A rail-mounted energy meter, never reopened, needs its front case half. Origin: mid-length x, mid-width y, meter's back z, in mm.

- Rear half: rim 100 x 72 at z 30.5; side lips to |y| 34.6, 3.5 high (7 within |x| 24.5); seal hole (51.2, -32); end-wall windows |y| 31, 3.6 wide, top z 19.6, inner face |x| 47.8.
- Cabinet plate: back z 52, window 46 along x.
- Clamp screws |x| 39.5, |y| 7.5 and 22.5: 7 mm heads, tops z 32.7, rising 1.1 at most; 5.5 blade. Links below, tops z 19.5, must stay down.
- Meter board 67.4 x 66, top z 35, lies unscrewed on the rear half and must stay down.
- Board terminals |x| 29.6, tops z 46.4, mouths z 40.6; y 0, ±15 (-x); ±2.5, ±12.5, ±17.5 (+x).
- Display board top z 54.1, screws (12.5, ±22); view 19 x 56 at x -6.5; 5 mm keys (12.5; 0, ±14); 3 mm lamps (9.5 and 15.5; 29).
- Film 40 x 68 x 1.
- Covers: 1.8 pins, |x| 24.7, z 47.8; 1 mm seal wire, |x| 36.6.
- 50,000 yearly; 4 kV.

The plate decides the profile: shoulders stop at z 50, and only a nose 44.3 mm high at its foot goes through the window, to z 65. V0 polycarbonate, injection moulded, insulates the live electronics. Side slides form the pivot holes and seal eyes. The barbs of the case hooks are undercut as well, and need slides from both ends.

Four hooks close the case without screws. Each is 1.5 mm thick and bends 0.65 mm over 11 mm, a strain of 1.5 x 1.5 x 0.65 / 11² = 1.2%, which polycarbonate bears once.

Collars with 6 mm holes admit the blade but hold the 7 mm heads, so an undone screw pushes its clamp down. Tongues reach to 0.1 mm above the links and keep them in place. Hoods with a 4 mm hole over each small terminal screw leave the wires' mouths open.

The notches for the covers' arms are open at the top, and a small pad in each holds the cover open. The front is recessed by 1 mm for the film, and two bosses carry the display board.

CAD program (build123d, mm):

```python
"""Shell."""

from math import radians, tan
from build123d import *

END, SIDE, TOP = 50, 36, 65  # half length and half width at the seam, depth
SEAM, DECK, SHOULDER = 30.5, 37, 50
NOSE, SHOULDER_X = 22, 27.2
WALL, SIDE_WALL, THIN, RIB, EDGE = 2, 2.5, 1.5, 1.4, 0.5
DRAFT, RIB_DRAFT = 0.75, 0.5
LIP_Y = 34.6
LIP_PLAY = 0.15
LIPS = ((35, 3.5), (24.5, 7))  # half length and height; they lap the seam and guide the boards' plug
LUG_Y, LUG_W, LUG_OUT, LUG_T, LUG_HOLE = -32, 6, 3.5, 3.4, 1.8  # case seal
SNAP_Y, SNAP_W, SNAP_Z, SNAP_X, BARB, BARB_H = 31, 3.2, 19.5, 47.8, 0.7, 3  # case hooks
PLAY = 0.2
PITCH, POLE_X = 15, 39.5
POLES = [PITCH * (k - 1.5) for k in range(4)]  # L1, L2, L3, N
LANES = [-PITCH, 0, PITCH]  # between the poles
ENTRY, ENTRY_Z = 7, 10.5
CAGE_L = 7.5
CAGE_T = 1.5
LINK_T = 2
LINK_Z = ENTRY_Z + ENTRY
LINK_TOP = LINK_Z + LINK_T
CAGE_W = ENTRY + 2 * CAGE_T
SCREW_L = 11
HEAD_H = 2.2
HEADROOM = 1.1
HEAD_Z = LINK_TOP + SCREW_L
HEAD_STOP = HEAD_Z + HEAD_H + HEADROOM
DRIVER_D, COLLAR_D, COLLAR_Z, UNDER_DECK = 6, 9, 39.3, 35.2  # the heads lie 6.6 under the collars' rims
BACK_X = POLE_X - CAGE_L / 2 - PLAY
ROOT = RIB + 0.5
POCKET_Y = POLES[-1] + CAGE_W / 2 + PLAY + ROOT / 2
PARTITIONS = [-POCKET_Y, *LANES, POCKET_Y]
COVER_X, PIVOT_X, PIVOT_Z, PIVOT_D = 27.8, 24.7, 47.8, 2
EAR_T = 1.4
GUIDE_Y, NOTCH_Z = 28.5, 44.2  # inner wall and floor of the hinge's notch
TOE, DETENT = (1.9, 2.6), 0.4  # behind and under the pivot; the toe clicks over a pad and holds the cover open
SEAL_X, SEAL_W, SEAL_H = 36.6, 2, 4.7
EYE_Y, EYE_L, EYE_T, EYE_Z, EYE_HOLE, NIB = 32.8, 7, 2.5, 47, 1.6, 0.35  # behind the cover's wall
SEAL_HOLE = (27.5, 29.5)  # the seal wire passes the eye and the cover's bridge, and comes up here
BOARD_T = 1.6
BOARD_Z = 33.4
BOARD_X = 33.7
BOARD_TOP = BOARD_Z + BOARD_T
BLOCK_L = 8.2
BLOCK_PITCH = 5
MOUTH_Z = 5.6
BLADE_D = 4
BLOCK_X = BOARD_X - BLOCK_L / 2
VOLTAGE_Y = LANES  # terminals 1, 3, 5
SIGNAL_Y = [y + k * BLOCK_PITCH / 2 for y in LANES for k in (-1, 1)]  # terminals 11 to 16, clear of the main screws
HOOD_X, HOOD_Y, HOOD_Z = BACK_X, 26, 48.1
PANEL_Z = 52.5
PANEL_TOP = PANEL_Z + BOARD_T
FASCIA, FASCIA_T = (40, 68), 1
CEILING = TOP - FASCIA_T - THIN
LCD_X = -6.5
WINDOW = (19, 56)
LCD = (23, 60)
SPACER_Y = 22
KEY_X = 12.5
KEY_D = 5
KEYS = [(KEY_X, 14 * k) for k in (-1, 0, 1)]
BOSSES = [(KEY_X, -22), (KEY_X, 22)]
LAMPS = [(KEY_X - 3, 29), (KEY_X + 3, 29)]
BOTH = (-1, 1)
CORNERS = [(sx, sy) for sx in BOTH for sy in BOTH]
CUT = Mode.SUBTRACT


def about(middle, size):
    return middle - size / 2, middle + size / 2


def both(half):
    return -half, half


def side(sign, *sizes):
    return [sign * size for size in sizes]


def lean(height):
    """How far a case wall leans in over this height."""
    return height * tan(radians(DRAFT))


def block(x, y, z, mode=Mode.ADD, draft=RIB_DRAFT, r=0):
    """A block that spans x and y at z[0] and narrows by its draft towards z[1]."""
    plane = Plane((sum(x) / 2, sum(y) / 2, z[0]), (1, 0, 0), (0, 0, z[1] - z[0]))
    size = abs(x[1] - x[0]), abs(y[1] - y[0])
    with BuildSketch(plane) as plan:
        RectangleRounded(*size, r) if r else Rectangle(*size)
    return extrude(plan.sketch, abs(z[1] - z[0]), taper=draft, mode=mode)


def posts(places, d, z, mode=Mode.ADD, draft=0):
    """Round posts or holes of diameter d at z[0]."""
    for x, y in places:
        with BuildSketch(Plane((x, y, z[0]), (1, 0, 0), (0, 0, z[1] - z[0]))) as plan:
            Circle(d / 2)
        extrude(plan.sketch, abs(z[1] - z[0]), taper=draft, mode=mode)


def prism(plane, points, span, mode=Mode.ADD):
    """A polygon in this plane, drawn out over a span along its normal."""
    with BuildSketch(plane.offset(min(span))) as section:
        Polygon(*points, align=None)
    extrude(section.sketch, max(span) - min(span), dir=plane.z_dir, mode=mode)


def seal_lug(way):
    """Half of the eye that takes the case seal; it runs from the seam this way."""
    with BuildPart() as lug:
        with BuildSketch(Plane((END + LUG_OUT - LUG_W / 2, LUG_Y, SEAM), (1, 0, 0), (0, 0, way))):
            Circle(LUG_W / 2)
            Rectangle(LUG_W, LUG_W, align=(Align.MAX, Align.CENTER), mode=CUT)
            Rectangle(WALL, LUG_W, align=(Align.MAX, Align.CENTER))
        extrude(amount=LUG_T, taper=DRAFT)
        fillet(lug.edges().group_by(Axis.Z, reverse=way < 0)[-1], EDGE)
        posts([(END + LUG_HOLE / 2 + 0.3, LUG_Y)], LUG_HOLE, (SEAM + way * LUG_T, SEAM), CUT, RIB_DRAFT)
    return lug.part


def shell_hollow():
    inner, shoulder = SIDE - SIDE_WALL, SHOULDER_X + 0.2 - WALL
    with BuildPart() as hollow:
        block(both(END - WALL), both(inner), (SEAM, UNDER_DECK), draft=DRAFT, r=1)
        block(both(HOOD_X - THIN), both(HOOD_Y - THIN), (UNDER_DECK, HOOD_Z - RIB), draft=DRAFT, r=1)
        block(both(shoulder), both(inner), (SEAM, NOTCH_Z - WALL), draft=DRAFT)
        block(both(shoulder), both(GUIDE_Y - THIN), (SEAM, SHOULDER - WALL), draft=DRAFT)
        block(both(NOSE + 0.4 - WALL), both(inner), (SEAM, CEILING), draft=DRAFT)
        for x, height in LIPS:
            block(both(x + LIP_PLAY), both(LIP_Y + LIP_PLAY), (SEAM, SEAM + height + PLAY))
    return hollow.part


ear = SIDE - lean(PIVOT_Z - SEAM) - EAR_T
with BuildPart() as shell:
    block(both(END), both(SIDE), (SEAM, DECK), draft=DRAFT, r=1)
    block(both(SHOULDER_X + 0.2), both(SIDE), (SEAM, SHOULDER), draft=DRAFT)
    block(both(NOSE + 0.4), both(SIDE), (SEAM, TOP), draft=DRAFT)
    crest = shell.edges().filter_by(Axis.Y).filter_by_position(Axis.Z, SHOULDER - 0.1, SHOULDER + 0.1)
    fillet([edge for edge in crest if abs(edge.center().X) > PIVOT_X], 0.8)
    fillet(shell.edges().group_by(Axis.Z)[-1], EDGE)
    block(both(HOOD_X), both(HOOD_Y), (DECK, HOOD_Z), draft=DRAFT, r=2)
    add(shell_hollow(), mode=CUT)

    # Front: recess for the fascia, window, keys, lamps and the display board's bosses
    block(both(FASCIA[0] / 2 + 0.1), both(FASCIA[1] / 2 + 0.1), (TOP, TOP - FASCIA_T), CUT, 0, 2)
    block(about(LCD_X, WINDOW[0]), both(WINDOW[1] / 2), (TOP, CEILING), CUT, 0, 1)
    posts(KEYS, KEY_D + 2 * PLAY, (TOP, CEILING), CUT)
    posts(LAMPS, 3.3, (TOP, CEILING), CUT)
    posts(BOSSES, 5, (CEILING, PANEL_TOP), draft=RIB_DRAFT)
    posts(BOSSES, 1.85, (PANEL_TOP, CEILING - 1), CUT)
    for y in (-SPACER_Y, SPACER_Y):  # ribs that steady the far edge of the display board
        block((-NOSE + 1, LCD_X - LCD[0] / 2 - PLAY), about(y, RIB), (CEILING, PANEL_TOP))

    for sx, row, poles in ((-1, VOLTAGE_Y, 1), (1, SIGNAL_Y, 2)):
        # Collars over the main screws, and tongues that shut the pockets and hold the links down
        screws = [(sx * POLE_X, y) for y in POLES]
        posts(screws, COLLAR_D, (DECK, COLLAR_Z), draft=13)
        posts(screws, COLLAR_D - 0.8, (UNDER_DECK, HEAD_STOP), draft=2)
        posts(screws, DRIVER_D + 0.1, (COLLAR_Z, HEAD_STOP), CUT, RIB_DRAFT)
        for left, right in zip(PARTITIONS, PARTITIONS[1:]):
            block(side(sx, HOOD_X - THIN, HOOD_X), (left + ROOT / 2, right - ROOT / 2), (UNDER_DECK, LINK_TOP + 0.1))

        # Ways to the small terminals
        posts([(sx * BLOCK_X, y) for y in row], BLADE_D, (HOOD_Z, HOOD_Z - RIB), CUT)
        for y in LANES:
            block(side(sx, BOARD_X - 0.3, HOOD_X + 0.1), about(y, poles * BLOCK_PITCH + PLAY),
                  (HOOD_Z, BOARD_TOP + MOUTH_Z - BLOCK_PITCH / 2), CUT)

    for sx, sy in CORNERS:
        block(about(sx * (BOARD_X - 1.2), 2), about(sy * POCKET_Y, 2), (UNDER_DECK, BOARD_TOP), draft=0)

        # Case hook
        y = about(sy * SNAP_Y, SNAP_W)
        block(side(sx, SNAP_X - THIN, END - 1), side(sy, SNAP_Y - SNAP_W / 2, SIDE - 1), (UNDER_DECK, SEAM), draft=0)
        block(side(sx, SNAP_X - THIN, SNAP_X), y, (SEAM, SNAP_Z - BARB_H))
        barb = [(SNAP_X - 1, SNAP_Z), (SNAP_X + BARB, SNAP_Z), (SNAP_X + BARB, SNAP_Z - 0.5),
                (SNAP_X - PLAY, SNAP_Z - BARB_H), (SNAP_X - 1, SNAP_Z - BARB_H)]
        prism(Plane.XZ, [(sx * x, z) for x, z in barb], about(-sy * SNAP_Y, SNAP_W - 0.4))

        # Notch for the cover's arms, its pivot hole, and the pad that holds it open
        block(side(sx, NOSE + 0.3, COVER_X), side(sy, GUIDE_Y, ear + 0.05), (SHOULDER, NOTCH_Z), CUT)
        with Locations(Location((sx * PIVOT_X, sy * (ear + 1), PIVOT_Z), (90, 0, 0))):
            Cylinder(PIVOT_D / 2, 3, mode=CUT)
        crest = PIVOT_Z - TOE[0] - DETENT + 0.15
        pad = [(ear + 0.1, NOTCH_Z), (ear - DETENT, NOTCH_Z), (ear - DETENT, crest), (ear + 0.1, crest + DETENT + 0.1)]
        with BuildPart():
            prism(Plane.YZ, [(sy * y, z) for y, z in pad], side(sx, PIVOT_X + 0.6, SHOULDER_X - 0.1))
            ramp = [(PIVOT_X + 0.6, ear + 0.1), (PIVOT_X + 0.6, ear - 1), (PIVOT_X + 1.7, ear - 1)]
            prism(Plane.XY, [(sx * x, sy * y) for x, y in ramp], (NOTCH_Z, PIVOT_Z), CUT)

        # Seal eye, whose nib clicks into the cover's side notch; a ramp behind it turns the seal wire up
        floor = SHOULDER - SEAL_H
        wall = SIDE - THIN - lean(floor - SEAM)
        block(about(sx * SEAL_X, EYE_L), about(sy * EYE_Y, EYE_T), (DECK, SHOULDER - PLAY))
        block(about(sx * SEAL_X, SEAL_W + 0.4), about(sy * EYE_Y, EYE_T), (EYE_Z, EYE_Z + EYE_HOLE), CUT, 0)
        nib = [(wall - NIB, floor - 0.6), (wall + NIB, floor + 0.6), (wall - NIB, EYE_Z)]
        prism(Plane.YZ, [(sy * y, z) for y, z in nib], about(sx * SEAL_X, SEAL_W - 0.6))
        block(about(sx * SEAL_X, SEAL_W), side(sy, SEAL_HOLE[0] - 0.6, EYE_Y), (DECK, EYE_Z))
        ramp = [(SEAL_HOLE[1], EYE_Z), (SEAL_HOLE[0] + 0.1, EYE_Z + 1.3), (SEAL_HOLE[0] - 0.4, EYE_Z + 1.3), (SEAL_HOLE[0] - 0.4, EYE_Z)]
        prism(Plane.YZ, [(sy * y, z) for y, z in ramp], about(sx * SEAL_X, SEAL_W - 0.4))
    add(seal_lug(1))

result = shell.part
```
